- Steel casing of the flue on a melting furnace's roof. Hot gas leaves through it, and small returns can be tipped in from above.
- Datum: the flue's axis and the roof plate's top. The plate has a hole 360 across.
- Inside it holds a lining: a bore of 260 at the foot, with 55 of castable and 20 of fibre blanket round it.
- A damper shaft crosses the axis 170 above the roof. It turns in two bosses, 40 across, which are fixed in the casing and must be in line.
- A soft air tube passes 343 from the axis on one side, no higher than 420 above the roof.
- The casing tilts by 30° with the furnace.
- 20 a year are needed.

The casing has to hold a lining and widen upward, so that it works as a funnel. I roll it from one flat ring sector of 4 mm S235 and weld one seam. Spinning would need a former, which 20 a year do not pay for.

- **Foot 420 across:** half the 260 bore, 55 of castable, 20 of blanket and the wall add up to a radius of about 210.
- **Rim 690 across, 562 up:** the wall leans 13.5°. With the lining in, the mouth is still about twice as wide as the throat. At the height of the air tube the cone's radius is at most 311, so the tube stays clear.
- **Two holes 40.2 at a height of 170:** they give the bosses 0.1 mm all round. They are bored in one line after the seam is welded, because holes cut in the flat sheet would shift in rolling and the damper's shaft would bind.

CAD program (CadQuery, mm):

```python
"""Flue cone."""

import math
import cadquery as cq


def sin(degrees):
    return math.sin(math.radians(degrees))


def cos(degrees):
    return math.cos(math.radians(degrees))


CONE_R0, CONE_R1, CONE_H, CONE_T = 210, 345, 562, 4
CONE_ANGLE = math.degrees(math.atan2(CONE_R1 - CONE_R0, CONE_H))
DAMPER_Z = 170
DAMPER_BOSS_D = 40

foot, rim = cq.Vector(CONE_R0, 0), cq.Vector(CONE_R1, CONE_H)
wall = cq.Vector(-cos(CONE_ANGLE), sin(CONE_ANGLE)) * CONE_T

bore = (
    cq.Workplane("YZ", origin=(-CONE_R1, 0, DAMPER_Z))
    .circle((DAMPER_BOSS_D + 0.2) / 2)
    .extrude(2 * CONE_R1)
)

cone = (
    cq.Workplane("XZ")
    .polyline([foot, rim, rim + wall, foot + wall])
    .close()
    .revolve(360, (0, 0, 0), (0, 1, 0))
    .cut(bore)
)

result = cone
```
